A servo arm's adapter board needs a mount behind the base that comes off without tools. Datum: pan axis at table level, x forward, z up.
- Board: 42 × 33 mm, holes at 37 × 28, the long side level, centred at z 65.5. It stands behind the mount on four female M2.5 hexagon spacers, 5 across flats and 6 long.
- Holder: its flat rear face is at x −63.7, 40 mm wide, with its top at z 71. It has an upright dovetail slot, 18 mm wide at the mouth, 22 at the back and 1.8 deep, open at the top and closed at z 48. A 7 mm wide window pierces the slot's back from z 63 to 66.5.
- Plugs are pushed and pulled on the board by hand.
- The arm leans back over this area and may lose at most 2° of that swing, so keep below z 87.
- Indoors, 1000 a year, with changes each year.

The holder offers a slot and a window, so the plate gets a tongue and a snap catch and needs no fixing screws. It is PLA, printed flat with the tongue on top, which needs neither support nor tooling.

The plate is 51 × 42 × 4 mm, a margin of 4.5 mm round the board. The tongue has 0.2 mm of play and rests on the slot's floor.

The catch is a spring arm cut free from the plate by a 0.8 mm slit, 6 mm wide and 2.4 thick. Its barb reaches 0.7 mm into the window. Bending 0.7 mm over about 17 mm strains the arm by 1.5 × 2.4 × 0.7 / 17² = 0.9 %, which PLA takes. The barb slopes 25° going in and 30° coming out, so a firm pull releases it.

The lower two spacer screws sit 0.5 mm behind the holder's rear face, so all four holes are countersunk. Hexagon sockets 1 mm deep keep the spacers from turning.

The model, in FreeCAD:

```python
"""Board plate."""

import math
import FreeCAD as App
import Part
from FreeCAD import Vector

FIT = 0.15  # a side, between a spacer and its socket
LEAD_IN = 0.5
HOLDER_REAR = -63.7
HOLDER_TOP = 71
DOVETAIL_NECK, DOVETAIL_W, DOVETAIL_DEPTH, DOVETAIL_FLOOR, DOVETAIL_PLAY = 18, 22, 1.8, 48, 0.2
PLATE_W, PLATE_H, PLATE_T, PLATE_R, PLATE_GAP, PLATE_Z = 51, 42, 4, 6, 0.5, 65.5
PLATE_FRONT = HOLDER_REAR - PLATE_GAP
PLATE_REAR = PLATE_FRONT - PLATE_T
LATCH_W, LATCH_T, LATCH_Z, LATCH_SLIT = 6, 2.4, (DOVETAIL_FLOOR, 67.5), 0.8  # a spring arm in the plate's tongue
BARB, BARB_FOOT, BARB_TOP, BARB_LEAD, BARB_CATCH = 0.7, 63, 66.5, 25, 30  # beyond the slot's back; heights; degrees going in and coming out
SPACER_AF = 5
SPACER_CLEAR = 2.9
SPACER_SINK = 1
SPACER_EASE = 0.7  # a chamfer in each socket's roof, which then prints without support
PLATE_HEAD_D = 5.6
BOARD_PITCH = (37, 28)

X = Vector(1, 0, 0)


def both(half):
    """A symmetric outline from its half."""
    return [*half, *[(u, -v) for u, v in reversed(half)]]


def prism(points, direction):
    """The closed outline through the points, extruded."""
    return Part.Face(Part.makePolygon([*points, points[0]])).extrude(direction)


def grid(du, dv, nu, nv, centre=(0, 0)):
    return [(centre[0] + du * (i - (nu - 1) / 2), centre[1] + dv * (j - (nv - 1) / 2)) for i in range(nu) for j in range(nv)]


def dovetail(play):
    """The slot in the holder, or with play the plate's tongue."""
    neck = DOVETAIL_NECK / 2 - 1.5 * play
    points = both([(HOLDER_REAR + DOVETAIL_DEPTH - play, DOVETAIL_W / 2 - 2.5 * play), (HOLDER_REAR, neck), (HOLDER_REAR - PLATE_GAP, neck)])
    body = prism([Vector(x, y, DOVETAIL_FLOOR) for x, y in points], Vector(0, 0, HOLDER_TOP - DOVETAIL_FLOOR))
    corners = [e for e in body.Edges if e.BoundBox.ZLength > 1 and abs(e.CenterOfMass.x - points[0][0]) < 1e-4]
    return body.makeFillet(2 * FIT + play, corners)


def latch_outline():
    """The plate's spring arm from the side, with the barb that drops into the holder's window."""
    back, (root, tip) = HOLDER_REAR + DOVETAIL_DEPTH, LATCH_Z
    lead, catch = (math.tan(math.radians(angle)) for angle in (BARB_LEAD, BARB_CATCH))
    post, foot = back - DOVETAIL_PLAY, BARB_FOOT - DOVETAIL_PLAY / lead
    barb = [(post, foot), (back + BARB, BARB_FOOT + BARB / lead), (back + BARB, BARB_TOP - BARB / catch), (post, BARB_TOP + DOVETAIL_PLAY / catch)]
    return [(PLATE_REAR, root), (PLATE_REAR + LATCH_T, root), (PLATE_REAR + LATCH_T, foot), *barb, (post, tip), (PLATE_REAR, tip)]


holes = grid(*BOARD_PITCH, 2, 2, (0, PLATE_Z))
plate = Part.makeBox(PLATE_T, PLATE_W, PLATE_H, Vector(PLATE_REAR, -PLATE_W / 2, PLATE_Z - PLATE_H / 2))
plate = plate.makeFillet(PLATE_R, [e for e in plate.Edges if e.BoundBox.XLength > 1])
plate = plate.makeChamfer(LEAD_IN, [e for e in plate.Edges if e.BoundBox.XLength < 0.1])

hole_r, head_r = SPACER_CLEAR / 2, PLATE_HEAD_D / 2
socket_r = (SPACER_AF / 2 + FIT) / math.cos(math.pi / 6)
for y, z in holes:
    hole = Part.makeCylinder(hole_r, PLATE_T, Vector(PLATE_REAR, y, z), X)
    countersink = Part.makeCone(head_r, hole_r, head_r - hole_r, Vector(PLATE_FRONT, y, z), -X)
    # sockets that keep the spacers from turning
    corners = [Vector(PLATE_REAR, y + socket_r * math.cos(i * math.pi / 3), z + socket_r * math.sin(i * math.pi / 3)) for i in range(6)]
    socket = prism(corners, X * SPACER_SINK)
    ease = Part.makeCone(hole_r + SPACER_EASE, hole_r, SPACER_EASE, Vector(PLATE_REAR + SPACER_SINK, y, z), X)
    for tool in (hole, countersink, socket, ease):
        plate = plate.cut(tool)

plate = plate.fuse(dovetail(DOVETAIL_PLAY)).removeSplitter()
slit = Part.makeBox(2 * PLATE_T, LATCH_W + 2 * LATCH_SLIT, LATCH_Z[1] + LATCH_SLIT - LATCH_Z[0], Vector(PLATE_REAR, -LATCH_W / 2 - LATCH_SLIT, LATCH_Z[0]))
plate = plate.cut(slit)
latch = prism([Vector(x, -LATCH_W / 2, z) for x, z in latch_outline()], Vector(0, LATCH_W, 0))

result = plate.fuse(latch).removeSplitter()
Part.show(result)
```
